- A cross wall inside a welded steel arm. The arm is a closed box up to this point; 120 mm further on its top ends, to make room for a motor.
- Space inside the box: 204.5 wide and 111.9 high between floor and top. The side walls are 4.8 thick, outside width 214.
- A load on a bent elbow twists the arm with about 640 N m, and for a moment with 1.7 kN m when the lift brakes hard. The box encloses some 24,600 mm².
- Two motor cables pass through the middle, in a gland that needs a 60 mm hole in a 5 mm wall.
- The walls are rolled and vary slightly; the web has to go in without fitting. It is lowered in from above, before the top is laid on.
- Weld beads run along the box's inside corners.
- Volume: 60 a year.

Without a cross wall the open end of the box could lozenge under twist. The shear along each edge is at worst 1,700,000 / (2 × 24,600) = 35 N per mm of length, or 7 MPa in a 4.76 mm plate. The cut corners leave 96 of the 112 mm on the short edges, which makes it some 40 N per mm there. Beside the cable hole only 52 mm of the height are left, and the mean shear is 16 MPa; S235 yields in shear at about 135. So I use the same S235 thickness as the side walls, which also suits the gland. The web is welded on all four edges, since each has to pass on its share.

It is a plain laser-cut rectangle, 203.3 × 111.9. It needs no play in height, since the top comes down onto it. It is 1.2 mm narrower than the space, pushed against one wall, and the weld fills the gap at the other. The outline is offset by 0.6 so that the 60 mm cable hole still lands on the arm's middle line.

The corners are cut off by 8 mm to clear the beads that run along the box.

The part in FreeCAD (millimetres):

```python
"""Arm web. Closes the box against twist, so it is welded on all four edges; the seam under the top is laid through the open nose."""

import FreeCAD as App
import Part
from FreeCAD import Vector

T5 = 4.76
T6 = 6.35
FIT_UP = 0.6
GLAND_D = 60
ARM_W = 214
ARM_H = 123
ARM_IN = ARM_W - 2 * T5 - 2 * FIT_UP
width = ARM_IN
height = ARM_H - T6 - T5
hole = GLAND_D

x0, x1 = -FIT_UP - width / 2, -FIT_UP + width / 2
y0, y1 = -height / 2, height / 2
c = 8  # clears the corner welds

outline = Part.makePolygon([
    Vector(x0 + c, y0, 0),
    Vector(x1 - c, y0, 0),
    Vector(x1, y0 + c, 0),
    Vector(x1, y1 - c, 0),
    Vector(x1 - c, y1, 0),
    Vector(x0 + c, y1, 0),
    Vector(x0, y1 - c, 0),
    Vector(x0, y0 + c, 0),
    Vector(x0 + c, y0, 0),
])
plate = Part.Face(outline).extrude(Vector(0, 0, T5))
plate = plate.cut(Part.makeCylinder(hole / 2, T5 + 2, Vector(0, 0, -1)))  # takes a cable gland

result = plate
Part.show(result)
```
